Design the right side plate of a robot's neck yoke, 20 a year. It carries the nod servo and one end of the rod that the head turns on. Positions are ahead of or behind the pan axis, and up from the yoke's underside.

- Rod: 6 mm, turning, 37.5 ahead, 70 up.
- Servo: on the inner face, shaft outward at 0, 49.5 up. The case is 40.5 × 20 mm, upright, its middle 10 mm below the shaft, with four M4 holes on 49 × 10 mm. Its lead stays inside.
- Bottom plates, 3 mm each: one 6.4 mm tab at 0, from 0 to 3 up; two at 9 ahead and 9 behind, from 3 to 6 up.
- Rear tie: front face 17.5 behind, slots 6.6 × 3.2 mm at 33 and 45 up.
- Front bridge: glued to the inner face, 20.5 to 23.5 ahead, 67 to 79 up.

The skull's floor is 25.5 mm above the rod and tips back 25° with the head. At stall the gears load this plate's rod hole with 37 N.

Everything here meets in one plane, so the cheek is laser-cut from 3 mm plywood.

The body is 35 mm wide, up to the tie's face. A servo window of 20.5 × 41 mm leaves a rail of 7.25 mm on each side. It has no notch for the lead, because only the shaft end of the case passes through.

An arm reaches forward to the rod and ends in a 9 mm radius. The hole is 6.3 mm, so the rod runs freely in the wood with 5.8 mm of material round it. At stall the pressure is 37 / (6 × 3) = 2 MPa.

The top edge is 79 mm high at the front, which gives the bridge its full glue face. It falls to 66.5 mm at the rear. With the head tipped back, the skull's floor passes that corner by about 5 mm. A level top would hit it.

Slots and a bottom notch take the plates' tabs, and two tabs enter the tie.

The part in CadQuery (millimetres):

```python
"""Right cheek, drawn flat: x runs rearward from the pan axis, y up from the yoke's underside, z from the outer face to the inner one."""

import math
import cadquery as cq

PLY = 3  # set to the measured sheet before cutting: slots, bottom notch and tabs follow it
PLAY = 0.2  # of a tab in its slot
RUNNING = 0.3
TAB = 6.4  # the short tabs of head and yoke
M4_CLEAR = 4.3
SERVO_L, SERVO_W, SERVO_OFFSET = 40.5, 20, 10
SERVO_PITCH, SERVO_ROW = 49, 10
SERVO_HOLES = [(SERVO_OFFSET + i * SERVO_PITCH / 2, j * SERVO_ROW / 2) for i in (-1, 1) for j in (-1, 1)]
SERVO_PLAY = 0.5
YOKE_L = 35
YOKE_TAB_Y = 9
CHEEK_REAR, CHEEK_NOSE, CHEEK_STEP = 66.5, 9, (-20.5, 78)
CHEEK_CHIN = (-17.5, 51.5)
TIE_TABS = (33, 45)
TILT_Y, TILT_AT, PINION_AT = -37.5, 70, 49.5
TILT_ROD_D = 6


def polar(r, degrees):
    return r * math.cos(math.radians(degrees)), r * math.sin(math.radians(degrees))


def servo_seat(plane):
    """Window and screw holes for a standard servo whose shaft is at the plane's origin."""
    return (
        cq.Workplane(plane)
        .pushPoints([(SERVO_OFFSET, 0)])
        .rect(SERVO_L + SERVO_PLAY, SERVO_W + SERVO_PLAY)
        .pushPoints(SERVO_HOLES)
        .circle(M4_CLEAR / 2)
        .extrude(PLY)
    )


def cheek():
    top = TILT_AT + CHEEK_NOSE
    dx, dy = polar(CHEEK_NOSE, 240)
    under = (TILT_Y + dx, TILT_AT + dy)
    outline = [
        under,
        CHEEK_CHIN,
        (-YOKE_L / 2, 0),
        (YOKE_L / 2, 0),
        (YOKE_L / 2, CHEEK_REAR),
        CHEEK_STEP,
        (CHEEK_STEP[0], top),
        (TILT_Y, top),
    ]
    body = (
        cq.Workplane("XY")
        .polyline(outline)
        .threePointArc((TILT_Y - CHEEK_NOSE, TILT_AT), under)
        .close()
        .extrude(PLY)
    )
    # Tabs that stand one thickness out of an upright edge.
    tabs = cq.Workplane("XY").pushPoints([(YOKE_L / 2, h) for h in TIE_TABS]).rect(2 * PLY, TAB).extrude(PLY)
    openings = (
        cq.Workplane("XY")
        .rect(TAB + PLAY, 2 * PLY)
        .pushPoints([(s * YOKE_TAB_Y, 1.5 * PLY) for s in (-1, 1)])
        .rect(TAB + PLAY, PLY + PLAY)
        .pushPoints([(TILT_Y, TILT_AT)])
        .circle((TILT_ROD_D + RUNNING) / 2)
        .extrude(PLY)
    )
    return body.union(tabs).cut(openings)


result = cheek().cut(servo_seat(cq.Plane(origin=(0, PINION_AT, 0), xDir=(0, -1, 0), normal=(0, 0, 1))))
```
